A finger presses this cap to pair a meter by radio. It works through a hole of 5.9 × 4.4 mm, corner radius 1.2, in a 2 mm front plate.

On the hole's axis, 1.55 mm behind the plate's rear face, is the top of a tactile switch: a round plunger 3.5 mm across that clicks after 0.25 mm at 1.6 N and returns by itself. The cap is put in from behind before the plate is fitted. It must not fall out forwards, rest its weight on the switch, or jam. Clear room behind the plate is 11 × 10 mm.

The meter hangs indoors at −20 to 55 °C among mains wiring, so the cap must insulate and resist flame. We need 50,000 a year.

The cap is one moulding in PC-ABS V0 and has no fastening. Its stem is 5.5 × 4 mm, which leaves 0.2 mm all round in the hole, and it tapers 1° toward the finger. It stands 2 mm proud of the plate, so it can be felt and is still proud when pressed.

A flange of 9 × 7.5 mm overlaps the hole by 1.55 mm on each side and keeps the cap in. At 1.4 mm thick it leaves 0.15 mm to the switch, so the cap floats freely; full travel is 0.4 mm. A hard push ends on the switch, as nothing else stops the cap inward.

A pocket of 2.8 × 1.4 mm from behind leaves walls of about 1.3 mm and a 1.2 mm top, so the face doesn't sink. The plunger is wider than the pocket and bears on its rim. Parting line and gate are at the back of the flange, out of sight.

The model, in build123d:

```python
"""Button."""

from build123d import *

EDGE_R = 0.3
PLATE_T = 2
BUTTON_W = 5.5
BUTTON_H = 4
BUTTON_R = 1
BUTTON_OUT = 2
FLANGE_T = 1.4
CUT = Mode.SUBTRACT

with BuildPart() as button:
    with BuildSketch():
        RectangleRounded(BUTTON_W, BUTTON_H, BUTTON_R)
    extrude(amount=PLATE_T + BUTTON_OUT, taper=1)
    fillet(button.edges().group_by(Axis.Z)[-1], EDGE_R)
    with BuildSketch():  # flange
        RectangleRounded(BUTTON_W + 3.5, BUTTON_H + 3.5, BUTTON_R)
    extrude(amount=-FLANGE_T)
    with BuildSketch(Plane.XY.offset(-FLANGE_T)):  # cored from behind
        RectangleRounded(2.8, 1.4, 0.5)
    extrude(amount=4.2, taper=1, mode=CUT)

result = button.part
```
